Design the lid of a 21 litre resin tank that is kept under air pressure. Datum: the tank's axis.

1. The tank's bore is 266 mm. Its flange is 310 mm across, with twelve M8 threads on a 290 mm circle, the first at 15 degrees, under a full-face rubber gasket.
2. The safety valve opens at 2 bar.
3. A stainless filling neck with a 30 mm spigot stands on the axis and must be tight for good.
4. Threaded fittings screw in from above: G1/4 for the gauge at (120, 0), for air at (-60, 80) and for the safety valve at (-60, -80); G1/2 for a float switch at (-100, 0).
5. Epoxy resin, hardener and solvent touch it, at up to 45 °C.
6. 300 lids a year.

Pressure on a flat disc sets the thickness. At 2 bar the lid lifts with 0.2 x π/4 x 266² = 11.1 kN, or 930 N a bolt, which M8 takes easily. As a plate supported at the bolt circle it sees 1.24 x 0.2 x 145² / 8² = 81 MPa, and up to twice that at the central hole. That stays under the 205 MPa yield of 304. By the same sum a 6 mm lid would reach 290 MPa.

The 8 mm also gives the fittings their threads in the plate itself, six turns for G1/4 and four for G1/2, so no bosses are welded on.

A dished lid would be thinner, but its fittings would need bosses. The flat disc is laser-cut, 310 mm across like the flange. The neck's spigot sits in a 30.2 mm hole and is welded. The rim's edges are broken by 0.3 mm.

CAD program (CadQuery, mm):

```python
"""Tank lid."""

import math
import cadquery as cq


def ring(diameter, count, start=0):
    angles = [math.radians(start + 360 * k / count) for k in range(count)]
    return [(diameter / 2 * math.cos(a), diameter / 2 * math.sin(a)) for a in angles]


CLEAR = {3: 3.4, 4: 4.5, 5: 5.5, 6: 6.6, 8: 9, 16: 17.5}
G1_4 = 13.157
G1_2 = 20.955
EDGE_BREAK = 0.3
FLANGE_D = 310
LID_T = 8
LID_BOLTS = ring(290, 12, 15)
LID_GAUGE = (120, 0)
LID_AIR = (-60, 80)
LID_RELIEF = (-60, -80)
LID_FLOAT = (-100, 0)
NECK_SPIGOT = 30

# Round holes stay sharp for what is clinched or seated in them.
lid = (
    cq.Workplane("XY")
    .circle(FLANGE_D / 2)
    .extrude(-LID_T)
    .edges("%CIRCLE")
    .chamfer(EDGE_BREAK)
)

result = (
    lid.faces(">Z")
    .workplane(origin=(0, 0, 0))
    .tag("top")
    .pushPoints(LID_BOLTS)
    .hole(CLEAR[8])
    .workplaneFromTagged("top")
    .hole(NECK_SPIGOT + 0.2)
    .workplaneFromTagged("top")
    .pushPoints([LID_GAUGE, LID_AIR, LID_RELIEF])
    .hole(G1_4)
    .workplaneFromTagged("top")
    .pushPoints([LID_FLOAT])
    .hole(G1_2)
)
```
